A robot's tilting hand hangs in a fork: a reducer carries it on one side, and on the other it needs a hollow journal that is fixed to the cheek. Heights run from the cheek's outer seat, minus toward the hand. The cheek has a 74 H7 hole through its 11 mm wall, four M4 threads on an 86 circle and a recess of 98 for a flange. The hand holds a 50×72×12 ball bearing at −25 to −13, and its side begins at −13. A cable guide of 40 mm diameter turns inside the journal, up to +4. The reducer's own bearing already fixes the axis. The bearing takes up to 1.9 kN; 1,200 a year are required.

Since the reducer fixes the axis, a second tight fit in the cheek would fight it. So the pilot is 73.8 mm in the 74 hole: the bearing centres the stub first, and only then are the screws tightened. Friction holds it from there, which takes 1,900 / (4 × 0.15) = 3.2 kN a screw.

The journal is 50.02 mm, a light press in the bearing, and a 57 mm shoulder stops the inner ring without touching the outer one. The bore is 42, which leaves 1 mm round the turning guide and a wall of 4 mm under the bearing. In steel that wall keeps its shape under the press fit.

The flange is 96 by 5 mm and covers the M4 heads' circle. The pilot's leading edge is chamfered, because the stub goes in with the bearing already on it.

All of it is round about one axis, so it is turned from C45 bar, then drilled at four places and blackened.

The model, in CadQuery:

```python
"""J5 stub."""

import cadquery as cq

LEAD = 0.5  # lead-in chamfer of seats and spigots
GRIP = 0.02  # interference of a bearing's journal
CLEARANCE = {4: 4.5}
BEARINGS = {"6910": (50, 72, 12)}
STUB_PLAY = 0.2  # lets the bearing centre the stub before its screws are tightened
STUB_Y, STUB_PILOT, STUB_FLANGE, STUB_BORE = 68, 74, (96, 5), 42
TILT_BOSS = 55

J5_BEARING_Y = TILT_BOSS - BEARINGS["6910"][2]

result = (
    cq.Workplane("XY")
    .circle((STUB_PILOT - STUB_PLAY) / 2)
    .extrude(-9)
    .faces("<Z").edges().chamfer(LEAD)
    .faces("<Z").workplane()
    .circle(57 / 2)
    .extrude(STUB_Y - TILT_BOSS - 9)
    .faces("<Z").workplane()
    .circle((BEARINGS["6910"][0] + GRIP) / 2)
    .extrude(TILT_BOSS - J5_BEARING_Y)
    .faces(">Z").workplane()
    .circle(STUB_FLANGE[0] / 2)
    .extrude(STUB_FLANGE[1])
    .faces(">Z").workplane()
    .hole(STUB_BORE)
    .faces("<Z or >Z").edges().chamfer(LEAD)
    # M4 clearance
    .faces(">Z").workplane()
    .polarArray(86 / 2, 45, 360, 4)
    .hole(CLEARANCE[4])
)
```
